Shaft end for a hoist drum at 12 rpm. It brings in 1.6 kN m hoisting, 2.7 kN m at peak.

Distances run outward from the drum's end disc.
- Disc: 19 mm thick, bore 60.04 mm; six M12 x 35 screws from inside on a 100 mm circle, and three 12 mm dowels, midway in every second gap between them.
- Bearing inner ring: bore 60 mm, 31.6 to 96.7 mm.
- Chain sprocket: bore 60 mm, 99 to 127 mm, key 8 x 7 x 25 mm centred at 113 mm.
- Two rubber lip seals for 60 mm, 189 to 205 mm, with vacuum on the drum's side.
- Reducer's hollow shaft: bore 55 mm, 227 to 447 mm, key 16 x 10 x 140 mm centred at 337 mm. A cap and M16 screw pull it on. Reducer and motor weigh 110 kg; the torque arm adds 10.8 kN at 257 mm.

One a year.

At the 55 mm seat 49 mm remain below the keyway: 16 T / (π x 49³) = 117 MPa of shear at peak. At the bearing, the torque arm's 10.8 kN x 0.2 m and the 1.1 kN weight of reducer and motor x 0.28 m both press down, and bend the 60 mm shaft at 116 MPa. Both suit 42CrMo4, turned from bar on a centre.

The diameters step down outward, so all but the disc slides on from one end: a 130 x 16 mm flange, a 72 mm shoulder up to 31.6 mm for the bearing, 60 mm to 227 mm, then 54.96 mm to the end at 445 mm. That is 2 mm short of the hollow shaft, so the cap presses on it. A 15 mm pilot centres the stub in the disc.

The dowels carry the torque, at 2,700 / 0.05 / 3 = 18 kN each, or 159 MPa; the screws, tapped into the flange, only clamp. The seats are ground, and hardened under the lip seals, where a worn track would leak.

CAD program (build123d, mm):

```python
"""Drive stub."""

import math
from build123d import *

PITCH = {3: 0.5, 4: 0.7, 5: 0.8, 6: 1, 8: 1.25, 10: 1.5, 12: 1.75, 16: 2, 24: 3}
LEAD_IN = 0.5
DOWEL_PRESS = 0.03  # reamed under size
BEARING_XS = (605, 2140)
DRUM_X = 690
GROOVE_PITCH = 13.5
SEGMENTS, SEGMENT_TURNS = 3, 34
SEGMENT_L = SEGMENT_TURNS * GROOVE_PITCH
DRUM_END = DRUM_X + SEGMENTS * SEGMENT_L
DISC_T = 16
JOURNAL_D, STUB_FLANGE, STUB_PILOT_H, STUB_SHOULDER_D, STUB_PCD, STUB_SCREWS, STUB_DOWEL = 60, (130, 16), 15, 72, 100, 6, (12, 35)
PILLOW_SHORT = 25.4
CAP_THREAD = 31
SCREW_END = 20
CHAIN_X = 2207
SPROCKET_HUB = 22
DRUM_KEY, SCREW_KEY, SPROCKET_KEY_X = (8, 7, 25, 4), (6, 6, 25, 3.5), CHAIN_X - SPROCKET_HUB / 2  # DIN 6885 A: width, height, length, depth in the shaft
REDUCER_X = 2420
OUTPUT_BORE = 55
OUTPUT_L = 220
KEY = (16, 10, 140, 6)
UP = (0, 0, 1)
DOWN = (0, 0, -1)
RIGHT = (1, 0, 0)
HANGING = (Align.CENTER, Align.CENTER, Align.MAX)


def facing(point, way):
    """A place on a face: its z points out of the metal."""
    return Plane(point, z_dir=way).location


def polar(radius, angle):
    return radius * math.cos(math.radians(angle)), radius * math.sin(math.radians(angle))


def circle_of(radius, count, start=0):
    return [polar(radius, start + 360 * k / count) for k in range(count)]


def level(points, z, way=UP):
    return [facing((x, y, z), way) for x, y in points]


def hole(d, depth):
    Cylinder(d / 2, depth, align=HANGING, mode=Mode.SUBTRACT)


def tapped(d, depth, pitch=None):
    """A blind thread, drilled three pitches deeper."""
    pitch = pitch or PITCH[d]
    hole(d, depth)
    hole(d - pitch, depth + 3 * pitch)


def half_section(points):
    """The sketch of a turned piece, from (radius, height) points."""
    with BuildSketch(Plane.XZ) as section:
        Polygon(*points, align=None)
    return section.sketch


def broken(points, c=LEAD_IN, sharp=None):
    """The same section with a chamfer on each square outer corner, but the one that no tool reaches."""
    out = []
    for before, here, after in zip(points[-1:] + points[:-1], points, points[1:] + points[:1]):
        a, b = Vector(here) - Vector(before), Vector(after) - Vector(here)
        if here[0] > 0 and here != sharp and a.cross(b).Z > 0 and abs(a.dot(b)) < 1e-6 and min(a.length, b.length) > 2.5 * c:
            out += [tuple(Vector(here) + way.normalized() * c)[:2] for way in (-a, b)]
        else:
            out.append(here)
    return out


STUB_POINTS = circle_of(STUB_PCD / 2, STUB_SCREWS)
STUB_DOWEL_POINTS = circle_of(STUB_PCD / 2, 3, 30)


def stub_section(shoulder, steps):
    """From the pilot in the drum's disc outward; steps: (diameter, where it ends)."""
    points, start = [(0, -STUB_PILOT_H), (JOURNAL_D / 2, -STUB_PILOT_H), (JOURNAL_D / 2, 0)], 0
    for d, end in (STUB_FLANGE, (STUB_SHOULDER_D, shoulder), *steps):
        points, start = points + [(d / 2, start), (d / 2, end)], end
    return broken(points + [(0, start)], 1)


DRIVE_X = DRUM_END + DISC_T
OUTPUT_X = REDUCER_X - OUTPUT_L / 2
DRIVE_STUB_L, OUTPUT_SEAT = OUTPUT_X + OUTPUT_L - 2 - DRIVE_X, OUTPUT_BORE - 0.04
DRIVE_STUB_SECTION = stub_section(BEARING_XS[1] - PILLOW_SHORT - DRIVE_X, [(JOURNAL_D, OUTPUT_X - DRIVE_X), (OUTPUT_SEAT, DRIVE_STUB_L)])
KEY_SEAT, DRUM_KEY_SEAT, SCREW_KEY_SEAT = (Plane((d / 2 - key[3], 0, z), x_dir=UP, z_dir=RIGHT) for d, key, z in (
    (OUTPUT_BORE, KEY, REDUCER_X - DRIVE_X), (JOURNAL_D, DRUM_KEY, SPROCKET_KEY_X - DRIVE_X), (SCREW_END, SCREW_KEY, SPROCKET_KEY_X)))

with BuildPart() as stub:
    revolve(half_section(DRIVE_STUB_SECTION), Axis.Z)
    for d, points in ((12, STUB_POINTS), (STUB_DOWEL[0] - DOWEL_PRESS, STUB_DOWEL_POINTS)):
        with Locations(*level(points, 0, DOWN)):
            hole(d, STUB_FLANGE[1])
    with Locations((0, 0, DRIVE_STUB_L)):
        tapped(16, CAP_THREAD)
    for seat, (wide, high, long, _) in ((KEY_SEAT, KEY), (DRUM_KEY_SEAT, DRUM_KEY)):
        with BuildSketch(seat):
            SlotOverall(long, wide)
        extrude(amount=high, mode=Mode.SUBTRACT)

result = stub.part
```
